Under each side motor of a spraying drone, one hanging tube has to carry two nozzles. Datum is the tube's lower end on its axis. The tube is 18 mm outside, with a 3.4 mm cross hole, front to back, 14 mm above the datum. The nozzles stand 100 mm to either side. Each has an upright M16 threaded neck and a shoulder that seats 43 mm below the datum. A nut from above clamps up to 17 mm of thickness. Each nozzle with its nut and cap weighs 33 g and must keep pointing straight down in rotor wash and vibration. The mounting above is soft and gives way to hard knocks. Crop chemicals and water, -20 to 50 °C. Two per craft, 6,000 a year.

The loads are small, so aim and low weight decide the shape. PA6-GF30 is stiff and is injection moulded in one piece, with slides for the socket and both rings.

The arms slope down from the socket to the rings as an inverted Y. They are 22 mm deep in the middle, where bending is greatest, and 12 mm at the rings. Pockets from both faces leave a 2.6 mm web between flanges 12 mm wide. This I-section keeps the stiffness and avoids thick plastic that would sink.

The socket takes 30 mm of the tube in an 18.2 mm bore with 2.9 mm of wall. Pads, 25 mm apart, seat the head and nut of the cross bolt, which also sets the fork's direction.

Each ring is 14 mm high, within the 17 mm that the nut can clamp, with a 16.3 mm hole. Its length holds the nozzle upright.

CAD program (FreeCAD, mm):

```python
"""Nozzle fork. An inverted Y of I-section arms; its origin is where the stem ends."""

import math
import FreeCAD as App
import Part
from FreeCAD import Vector

DRAFT = 1.0
M3_CLEAR = 3.4
GEAR_PAD = 14  # only the default reach of cross_pads; this fork's seats stand at STEM_PAD from the tube's axis
STEM_D = 18
STEM_BOLT = 14
STEM_PAD = 12.5
FORK_HALF, FORK_DROP, FORK_SOCKET, FORK_RING, NOZZLE_NECK = 100, 43, 30, 14, 16


def slope(angle):
    return math.tan(math.radians(angle))


def rod(start, way, d, length, draft=0.0):
    """A round peg from start along way, d across at its root and narrowing by the draft."""
    start, way = Vector(start), Vector(way)
    if draft:
        return Part.makeCone(d / 2, d / 2 - length * slope(draft), length, start, way)
    return Part.makeCylinder(d / 2, length, start, way)


UP = (0, 0, 1)


def inset(corners, by):
    """A counter-clockwise polygon with each side moved inward."""
    points, out = [Vector(*c) for c in corners], []
    for a, b, c in zip(points[-1:] + points[:-1], points, points[1:] + points[:1]):
        n, m = (Vector(0, 0, 1).cross(side).normalize() for side in (b - a, c - b))
        out.append(b + (n + m) * (by / (1 + n.dot(m))))
    return [(p.x, p.y) for p in out]


def prism(corners, y, depth, draft):
    """A counter-clockwise polygon of (x, z) corners, drawn at y and extruded by depth along y, narrowing by the draft."""
    wires = []
    for outline, level in ((corners, y), (inset(corners, abs(depth) * slope(draft)), y + depth)):
        points = [Vector(x, level, z) for x, z in outline]
        wires.append(Part.makePolygon(points + points[:1]))
    return Part.makeLoft(wires, True, True)


def cross_pads(at, way, reach=GEAR_PAD, d=9.0):
    """Seats for the head and the nut of a cross bolt."""
    return [rod(at, Vector(way) * s, d, reach, DRAFT) for s in (1, -1)]


def through(at, way, d=M3_CLEAR, reach=30):
    return rod(Vector(at) - Vector(way) * reach, way, d, 2 * reach)


end = -FORK_DROP + FORK_RING / 2
arm = [(0, -13), (FORK_HALF - 9, end - 6), (FORK_HALF - 9, end + 6), (0, 9)]
outline = arm + [(-x, z) for x, z in reversed(arm[1:3])]
fork = prism(outline, 0, 6, DRAFT).fuse(prism(outline, 0, -6, DRAFT))

panel = inset([(9, -15), (FORK_HALF - 11, end - 5.4), (FORK_HALF - 11, end + 6.8), (9, 5.2)], 2.4)
panels = [
    panel,
    [(-x, z) for x, z in reversed(panel)],
    [(-8, -3.5), (-8, -12.3), (0, -10.2), (8, -12.3), (8, -3.5)],
]
for side in (1, -1):
    for corners in panels:
        fork = fork.cut(prism(corners, side * 6, -side * 4.7, 2))

fork = fork.multiFuse(
    [rod((0, 0, -2.6), UP, STEM_D + 6, FORK_SOCKET + 2.6)]
    + [rod((s * FORK_HALF, 0, -FORK_DROP), UP, NOZZLE_NECK + 7, FORK_RING) for s in (1, -1)]
    + cross_pads((0, 0, STEM_BOLT), (0, 1, 0), STEM_PAD)
)
for hole in (
    [rod((0, 0, 0), UP, STEM_D + 0.2, FORK_SOCKET), through((0, 0, STEM_BOLT), (0, 1, 0))]
    + [through((s * FORK_HALF, 0, end), UP, NOZZLE_NECK + 0.3, 12) for s in (1, -1)]
):
    fork = fork.cut(hole)

result = fork.removeSplitter()
Part.show(result)
```
